- Body of a small steering servo, between two covers. It holds the motor, the position sensor and the lower ends of the gear shafts.
- Datum: middle of the servo's underside, x toward the output, z up. Seams at z 2.5 and 23.7, 40 x 20 mm at the upper one. It passes a 41 x 20.5 mm opening.
- Motor at x -10.2: can 17 mm, front face z 21.2, boss 5 x 1 mm, two 1.6 mm holes at y ±5. Its 3.8 mm pinion ends at z 24.8. It must come out downward.
- Fixed gear pins, 1.515 mm: x -10.2 from z 25.8; x -1.2 from z 21.8, loaded with 40 N.
- Gear at x -1.2: 15.4 mm across, z 23.5 to 24.5. Above the motor, a gear with a 7.3 mm hollow stands at z 27.7.
- Output journal 4.96 mm at x 9.8, z 21.3 to 23.2.
- Sensor below it: 9.5 mm square with the corner at -x, -y cut off by 1.6 mm, 5.5 deep, front z 20.3. A 4.96 x 0.7 mm bush on its front centres it on the journal's axis.
- Four 2 mm case screws at ±17.65, ±7.65.
- Lead neck 5.6 mm wide at z 3.9, output end.
- 100,000 a year.

The shafts' positions decide this part, so one moulding in PA6-GF30 carries them all on a 1.2 mm deck. Moulded holes scatter by more than the pins' fit. The 1.5 mm sockets are therefore cored small and drilled in a jig, which also reams the 5 mm output bore.

One pin stands right above the motor pinion. A hood covers the pinion, open toward the first gear, and carries that pin's boss inside the hollow gear.

The motor enters from below. Its boss centres in a 5.04 mm bore, two 1.3 mm pegs stop it from turning, and a 17.15 mm pocket, 6 mm deep, takes glue.

The sensor's pocket has a cut corner against wrong fitting, four crush ribs against turning, and a screw boss on each side.

Half a degree of draft widens the case to 40.4 x 20.4 mm at the lower seam, which still passes the opening. A lip 1 mm high locates the top cover, and a notch in the end wall takes the lead.

CAD program (FreeCAD, mm):

```python
"""Middle case."""

import math
import FreeCAD as App
import Part
from FreeCAD import Vector

CASE_L, CASE_W, CASE_R = 40, 20, 1  # at the upper seam
LOWER_SEAM, UPPER_SEAM = 2.5, 23.7
SEAM_EDGE, BLEND = 0.12, 0.3  # broken edges at the seams; rounded edges elsewhere
DRAFT, BOSS_DRAFT, SHUT_DRAFT = 0.5, 1, 5  # degrees: walls; bosses and ribs; where steel shuts on steel
LEAD = 0.3
SMALL_LEAD = 0.2
CLEAR, END_PLAY, RUN_PLAY = 0.2, 0.25, 0.04  # between pieces that pass; along shafts; in bearings
WHEEL_GAP = 0.35  # between the first gear's teeth and the hood
WALL, THIN_WALL, RIB, INSIDE_R = 1.2, 1, 0.9, 0.4
LIP_H, LIP_T, LIP_PLAY = 1, 0.9, 0.05  # lips that locate the covers
SCREW_X, SCREW_Y = 17.65, 7.65  # case screws
POST_R, COVER_POST_R, POST_BLEND = 2.1, 1.9, 0.45  # corner posts round them
FLARE = (UPPER_SEAM - LOWER_SEAM) * math.tan(math.radians(DRAFT))  # the middle case widens toward its open end
END_WALL_X = CASE_L / 2 + FLARE
DECK_TOP = 23  # the gear deck lies sunk inside the upper lip
DECK_UNDER = DECK_TOP - WALL
STAGES = [(0.3, 10, 50, 0.4, 1), (0.3, 12, 48, 0.4, 2.2), (0.3, 12, 48, 0.4, 1.6), (0.4, 13, 42, 0.4, 3)]
CENTRES = [module * (pinion + wheel) / 2 for module, pinion, wheel, *_ in STAGES]
OUTPUT_X = 9.8
CENTRE_X = OUTPUT_X - CENTRES[3]
MOTOR_X = CENTRE_X - CENTRES[0]
PAD_TOP, PAD_D, DECK_RIB_H = 23.2, 3.6, 0.5  # the deck's pads and rib
WHEEL_1_Z = 23.5  # undersides of the gears
PIN_BOSS_D = 3.6
PIN_SOCKET_D = 1.5
CENTRE_PIN_Z = 21.8
SHORT_PIN_Z = 25.8
SOCKET_LEAD = 0.15
DRILL_POINT, VENT_D = 118, 1  # degrees; the hole in the hood that takes the drill's point
HOOD_D, HOOD_UNDER, HOOD_TOP, HOOD_BOSS_TOP = 6.7, 25.1, 26.1, 27.7  # over the motor pinion
FOOT_D = 5
HUB_D = 6
MOTOR_D = 17
MOTOR_Z = 21.2
MOTOR_BOSS_D = 5
MOTOR_BOSS_H = 1
PEG_Y = 5
PEG_D = 1.3
PEG_L = 1
CRADLE_L, CRADLE_X, CRADLE_PLAY, SEAT_W = 6, 5.5, 0.15, 2
POT_W, POT_H, POT_Z, POT_PLAY, POT_FRAME_W, POT_FRAME_H = 9.5, 5.5, 20.3, 0.12, 11.8, 4.5
POT_SCREW_Y, POT_PILOT_D, POT_BOSS_D, POT_CLAMP = 6.35, 1.4, 3.4, 0.1  # a screw each side; the bosses end short, so that the heads clamp the body
POT_KEY, POT_RIB_Y, POT_RIB_R, POT_CRUSH = 1.6, 2.6, 0.5, 0.04  # its cut corner; the crush ribs that keep it from turning
POT_BACK = POT_Z - POT_H
SCREW_HOLE = 2.1
POT_SCREW_L = 5
CABLE_Z = 3.9
NECK_W = 5.6
NECK_H = 2 * (CABLE_Z - LOWER_SEAM)
SCREWS = [(sx * SCREW_X, sy * SCREW_Y) for sx in (-1, 1) for sy in (-1, 1)]
DECK_SOCKETS = [(MOTOR_X, HOOD_BOSS_TOP, SHORT_PIN_Z), (CENTRE_X, WHEEL_1_Z, CENTRE_PIN_Z)]  # place, mouth and floor


def lean(height, draft=DRAFT):
    return abs(height) * math.tan(math.radians(draft))


def edges_at(shape, z):
    return [e for e in shape.Edges if abs(e.CenterOfMass.z - z) < 1e-4]


def outline(corners, z):
    """A closed wire at one height through (x, y, radius) corners."""
    points = [Vector(x, y, z) for x, y, _ in corners]
    bends = []
    for i, (_, _, radius) in enumerate(corners):
        corner = points[i]
        back = (points[i - 1] - corner).normalize()
        ahead = (points[(i + 1) % len(points)] - corner).normalize()
        half = back.getAngle(ahead) / 2
        reach = radius / math.tan(half)
        middle = corner + (back + ahead).normalize() * (radius / math.sin(half) - radius)
        bends.append((corner + back * reach, middle, corner + ahead * reach))
    edges = []
    for i, (start, middle, end) in enumerate(bends):
        edges.append(Part.LineSegment(bends[i - 1][2], start).toShape())
        if corners[i][2]:
            edges.append(Part.Arc(start, middle, end).toShape())
    return Part.Wire(edges)


def rectangle(length, width, z, radius=0, x=0):
    signs = ((-1, -1), (1, -1), (1, 1), (-1, 1))
    return outline([(x + sx * length / 2, sy * width / 2, radius) for sx, sy in signs], z)


def plate(length, width, start, end, radius=0, x=0, draft=DRAFT):
    """A plate drawn from one height to another, narrowing on the way."""
    inset = lean(end - start, draft)
    near = rectangle(length, width, start, radius, x)
    far = rectangle(length - 2 * inset, width - 2 * inset, end, radius - inset if radius else 0, x)
    return Part.makeLoft([near, far], True, True)


def turned(*points, x=0, y=0):
    """A round solid through (diameter, height) points, about an upright axis."""
    profile = [Vector(x, y, points[0][1])]
    profile += [Vector(x + d / 2, y, z) for d, z in points if d]
    profile += [Vector(x, y, points[-1][1]), profile[0]]
    return Part.Face(Part.makePolygon(profile)).revolve(Vector(x, y, 0), Vector(0, 0, 1), 360)


def boss(d, tip, root, x=0, y=0, draft=BOSS_DRAFT):
    """A drafted round boss or core pin, d across at its tip."""
    return turned((d, tip), (d + 2 * lean(tip - root, draft), root), x=x, y=y)


def socket(d, mouth, floor, lead=LEAD, x=0, y=0, draft=0):
    """A blind seat with a lead-in at its mouth."""
    return turned((d + 2 * lead, mouth), (d, mouth + math.copysign(lead, floor - mouth)), (d - 2 * lean(floor - mouth, draft), floor), x=x, y=y)


def pin_socket(mouth, floor, x):
    """A gear pin's socket, which ends in the drill's point."""
    d = PIN_SOCKET_D
    way, point = math.copysign(1, floor - mouth), d / 2 / math.tan(math.radians(DRILL_POINT / 2))
    return turned((d + 2 * SOCKET_LEAD, mouth), (d, mouth + way * SOCKET_LEAD), (d, floor), (0, floor + way * point), x=x)


def bore(d, bottom, top, lead=SMALL_LEAD, x=0):
    """A bore with a lead-in at each end."""
    return turned((d + 2 * lead, bottom), (d, bottom + lead), (d, top - lead), (d + 2 * lead, top), x=x)


def room_outline(wall, post_r, z, inset=0, blend=POST_BLEND):
    """The inside of the case between its four corner posts."""
    room_x, room_y = CASE_L / 2 - wall - inset, CASE_W / 2 - wall - inset
    r = post_r + inset
    post_x, post_y = SCREW_X - r, SCREW_Y - r
    corners = []
    for sx, sy in ((1, 1), (-1, 1), (-1, -1), (1, -1)):
        quarter = [(sx * room_x, sy * post_y, blend), (sx * post_x, sy * post_y, r), (sx * post_x, sy * room_y, blend)]
        corners += quarter if sx * sy > 0 else quarter[::-1]
    return outline(corners, z)


def case_room():
    """The room under the deck."""
    inset = lean(DECK_UNDER - LOWER_SEAM)
    near = room_outline(WALL, POST_R, LOWER_SEAM, -FLARE)
    far = room_outline(WALL, POST_R, DECK_UNDER, inset - FLARE, POST_BLEND - inset)
    room = Part.makeLoft([near, far], True, True)
    return room.makeFillet(INSIDE_R, edges_at(room, DECK_UNDER))


def pinion_room():
    """The motor's centring bore, which narrows into the room round the pinion."""
    d, top = MOTOR_BOSS_D + RUN_PLAY, MOTOR_Z + MOTOR_BOSS_H + END_PLAY
    return turned((d + 2 * LEAD, MOTOR_Z), (d, MOTOR_Z + LEAD), (d, top), (d - 2 * lean(HOOD_UNDER - top, SHUT_DRAFT), HOOD_UNDER), x=MOTOR_X)


def pot_outline(z, grow=0):
    """The potentiometer's square body, with the cut corner that lets it in one way only."""
    half = (POT_W + POT_PLAY) / 2 + grow
    key = POT_KEY + (2 - math.sqrt(2)) * grow
    corners = [(key - half, -half), (half, -half), (half, half), (-half, half), (-half, key - half)]
    return outline([(OUTPUT_X + x, y, INSIDE_R + grow) for x, y in corners], z)


def tip_radius(stage):
    module, _, wheel_teeth, shift, _ = STAGES[stage]
    return module * (wheel_teeth / 2 + 1 - shift)


in_walls, in_deck = CASE_W - WALL, DECK_UNDER + WALL / 2
cradle_end, pocket = MOTOR_Z - CRADLE_L, MOTOR_D + CRADLE_PLAY
cradle_x = ((WALL - CASE_L) / 2, MOTOR_X + CRADLE_X)

case = plate(2 * END_WALL_X, CASE_W + 2 * FLARE, LOWER_SEAM, UPPER_SEAM, CASE_R + FLARE)
case = case.makeChamfer(SEAM_EDGE, edges_at(case, UPPER_SEAM) + edges_at(case, LOWER_SEAM))
case = case.cut(case_room())

# upper lip, with a lead-in, and the sunk deck inside it
lip = Part.Face(room_outline(THIN_WALL, COVER_POST_R, UPPER_SEAM, LIP_PLAY)).extrude(Vector(0, 0, LIP_H))
lip = lip.makeChamfer(LEAD, edges_at(lip, UPPER_SEAM + LIP_H))
inside_lip = Part.Face(room_outline(THIN_WALL, COVER_POST_R, DECK_TOP, LIP_PLAY + LIP_T, BLEND))
case = case.fuse(lip).removeSplitter()
case = case.cut(inside_lip.extrude(Vector(0, 0, UPPER_SEAM + LIP_H - DECK_TOP)))

# hood over the motor pinion, open toward the first gear, with the boss of the short pin
hood = boss(HOOD_D, HOOD_TOP, DECK_TOP, x=MOTOR_X)
hood = hood.cut(boss(2 * (tip_radius(0) + WHEEL_GAP), DECK_TOP, HOOD_TOP, x=CENTRE_X))
hood = hood.fuse(boss(PIN_BOSS_D, HOOD_BOSS_TOP, HOOD_UNDER, x=MOTOR_X)).removeSplitter()

# pads under the first gear and the output gear, and the curved rib that stiffens the deck
pads = [
    boss(PAD_D, WHEEL_1_Z, DECK_TOP, x=CENTRE_X),
    boss(HUB_D + 2 * LEAD, PAD_TOP, DECK_TOP, x=OUTPUT_X),
]
rib_centre = Vector(CENTRE_X, 0, DECK_TOP)
rib_w = CASE_W - 2 * THIN_WALL - LIP_T
deck_rib = Part.makeCylinder(CENTRES[3] + RIB / 2, DECK_RIB_H, rib_centre)
deck_rib = deck_rib.cut(Part.makeCylinder(CENTRES[3] - RIB / 2, DECK_RIB_H, rib_centre))
deck_rib = deck_rib.common(Part.makeBox(CASE_L, rib_w, DECK_RIB_H, Vector(CENTRE_X, -rib_w / 2, DECK_TOP)))
deck_rib = deck_rib.cut(Part.makeCylinder(HUB_D / 2 + CLEAR, DECK_RIB_H, Vector(OUTPUT_X, 0, DECK_TOP)))
case = case.multiFuse([hood, *pads, *deck_rib.Solids]).removeSplitter()

# the motor's seat, with two pegs that take its torque
seat = [
    boss(MOTOR_BOSS_D + 2 * WALL, MOTOR_Z, DECK_UNDER, x=MOTOR_X),
    boss(PAD_D, MOTOR_Z, DECK_UNDER, x=CENTRE_X),
    plate(SEAT_W, in_walls, DECK_UNDER, MOTOR_Z, x=MOTOR_X, draft=BOSS_DRAFT),
]
for y in (-PEG_Y, PEG_Y):
    seat.append(turned((PEG_D, MOTOR_Z), (PEG_D, MOTOR_Z - PEG_L + SMALL_LEAD), (PEG_D - 2 * SMALL_LEAD, MOTOR_Z - PEG_L), x=MOTOR_X, y=y))
case = case.multiFuse(seat).removeSplitter()

# the pocket in which its can is glued
cradle = boss(pocket + 2 * THIN_WALL, cradle_end, in_deck, x=MOTOR_X, draft=DRAFT)
cradle = cradle.fuse(plate(cradle_x[1] - cradle_x[0], in_walls, in_deck, cradle_end, x=sum(cradle_x) / 2)).removeSplitter()
cradle = cradle.cut(turned((pocket + 2 * LEAD, cradle_end), (pocket + 2 * lean(CRADLE_L), cradle_end + LEAD), (pocket, MOTOR_Z), (pocket, in_deck), x=MOTOR_X))
case = case.fuse(cradle).removeSplitter()

# the potentiometer's pocket, and a screw boss on each side that is tied to the wall
frame = plate(POT_FRAME_W, POT_FRAME_W, DECK_UNDER, DECK_UNDER - POT_FRAME_H, THIN_WALL, OUTPUT_X, BOSS_DRAFT)
frame = frame.fuse(plate(POT_BOSS_D, in_walls, DECK_UNDER, POT_BACK + POT_CLAMP, x=OUTPUT_X)).removeSplitter()
pot_room = Part.makeLoft([pot_outline(DECK_UNDER), pot_outline(POT_BACK, lean(DECK_UNDER - POT_BACK))], True, True)
frame = frame.cut(pot_room)
# its seat: a boss, and a cross of ribs that reaches under both screws' heads
pot_seat = [boss(FOOT_D + 2 * WALL, POT_Z, DECK_UNDER, x=OUTPUT_X)]
for length, width in ((WALL, POT_W + THIN_WALL), (POT_W + THIN_WALL, WALL)):
    pot_seat.append(plate(length, width, DECK_UNDER, POT_Z, x=OUTPUT_X, draft=BOSS_DRAFT))
# crush ribs, each with a lead-in
rib_x, rib_end = POT_W / 2 - POT_CRUSH + POT_RIB_R, DECK_UNDER - POT_FRAME_H
for x in (OUTPUT_X - rib_x, OUTPUT_X + rib_x):
    for y in (-POT_RIB_Y, POT_RIB_Y):
        pot_seat.append(turned((POT_RIB_R, rib_end), (2 * POT_RIB_R, rib_end + 2 * LEAD), (2 * POT_RIB_R, DECK_UNDER), x=x, y=y))
frame = frame.multiFuse(pot_seat).removeSplitter()
case = case.fuse(frame).removeSplitter()

# bores
bores = [pinion_room()]
for x, mouth, floor in DECK_SOCKETS:
    bores.append(pin_socket(mouth, floor, x))
bores.append(boss(VENT_D, HOOD_UNDER, SHORT_PIN_Z, x=MOTOR_X, draft=0))
bores.append(bore(FOOT_D, POT_Z, PAD_TOP, x=OUTPUT_X))
for y in (-POT_SCREW_Y, POT_SCREW_Y):
    bores.append(socket(POT_PILOT_D, POT_BACK + POT_CLAMP, POT_BACK + POT_SCREW_L + THIN_WALL, SMALL_LEAD, OUTPUT_X, y, DRAFT))
for x, y in SCREWS:
    bores.append(turned((SCREW_HOLE + FLARE, LOWER_SEAM), (SCREW_HOLE, (LOWER_SEAM + UPPER_SEAM) / 2), (SCREW_HOLE + FLARE, UPPER_SEAM), x=x, y=y))
for hole in bores:
    case = case.cut(hole)

# notch for the strain relief
notch = Part.makeBox(3 * WALL, NECK_W, NECK_H, Vector(CASE_L / 2 - 1.5 * WALL, -NECK_W / 2, LOWER_SEAM))
result = case.cut(notch)
Part.show(result)
```
